Antenna for a robot's ear, for looks only; no signal runs through it. Quantity: 600 a year, two per robot.

It is glued into a channel across a round disc on the side of the head. From the disc's centre: the channel is 0.6 mm deep and starts as a 7.2 mm round on that centre. It then narrows toward 6.4 mm and runs out at the disc's edge, 7.1 mm away at the channel's floor. The channel points up, leaning 37° back from upright.

The top of the head is 22 mm higher than the disc's centre. Keep the tip below it, so that a level hand coming down meets the head before the antenna. A finger will press the tip sideways, toward the head, with 10 N.

Two things size the blade: the head's height and the finger. The round ends are 20.8 mm apart, so the tip rises 20.8 × cos 37° + 3.5 = 20.1 mm, about 2 below the top of the head.

The tip overhangs the disc's edge by 17 mm, so 10 N gives 170 N·mm. At 6.2 mm wide and 2.6 thick, the stress is 170/(6.2 × 2.6²/6) = 24 MPa. PLA bears about 50 along its layers and about half that across them. The blade is therefore filament-printed flat and solid, with the layers along its length; printed upright it would be at its limit.

The ends are 7 mm rounds, of which the lower fits the channel with 0.1 mm a side, and the blade stands 2 mm above the disc. A button, 5.4 mm across and 0.8 high, marks the tip. The upper edges are rounded at 0.4 mm.

The part in FreeCAD (millimetres):

```python
"""Antenna."""

import math

import FreeCAD as App
import Part
from FreeCAD import Vector

LEAD_IN = 0.4
BLADE_L = 20.8
BLADE_W = 6.2
BLADE_END_D = 7
BLADE_T = 2.6
BUTTON_D, BUTTON_H, BUTTON_AT = 5.4, 0.8, 20.4


def blade_outline(play=0):
    end_r = BLADE_END_D / 2 + play
    half_w = BLADE_W / 2 + play
    neck_r = BLADE_L / 2

    # centre of the neck arc, tangent to the end circle and to the straight side
    cx = half_w + neck_r
    cy = math.sqrt((end_r + neck_r) ** 2 - cx ** 2)
    angle = math.atan2(cy, cx)
    neck = [(cx - neck_r * math.cos(a), cy - neck_r * math.sin(a)) for a in (angle, angle / 2, 0)]

    low_right = [Vector(x, y, 0) for x, y in neck]
    high_right = [Vector(x, BLADE_L - y, 0) for x, y in reversed(neck)]
    high_left = [Vector(-x, BLADE_L - y, 0) for x, y in neck]
    low_left = [Vector(-x, y, 0) for x, y in reversed(neck)]

    # counter-clockwise from the lower end
    curves = [
        Part.Arc(low_left[2], Vector(0, -end_r, 0), low_right[0]),
        Part.Arc(*low_right),
        Part.LineSegment(low_right[2], high_right[0]),
        Part.Arc(*high_right),
        Part.Arc(high_right[2], Vector(0, BLADE_L + end_r, 0), high_left[0]),
        Part.Arc(*high_left),
        Part.LineSegment(high_left[2], low_left[0]),
        Part.Arc(*low_left),
    ]
    return Part.Face(Part.Wire([c.toShape() for c in curves]))


outline = blade_outline()
blade = outline.extrude(Vector(0, 0, BLADE_T))
blade = blade.makeFillet(LEAD_IN, [e for e in blade.Edges if e.CenterOfMass.z > BLADE_T - 0.01])

button = Part.makeCylinder(BUTTON_D / 2, BUTTON_H, Vector(0, BUTTON_AT, BLADE_T))
button = button.makeFillet(BUTTON_H / 2, [e for e in button.Edges if e.CenterOfMass.z > BLADE_T + BUTTON_H - 0.01])

result = blade.fuse(button).removeSplitter()
Part.show(result)
```
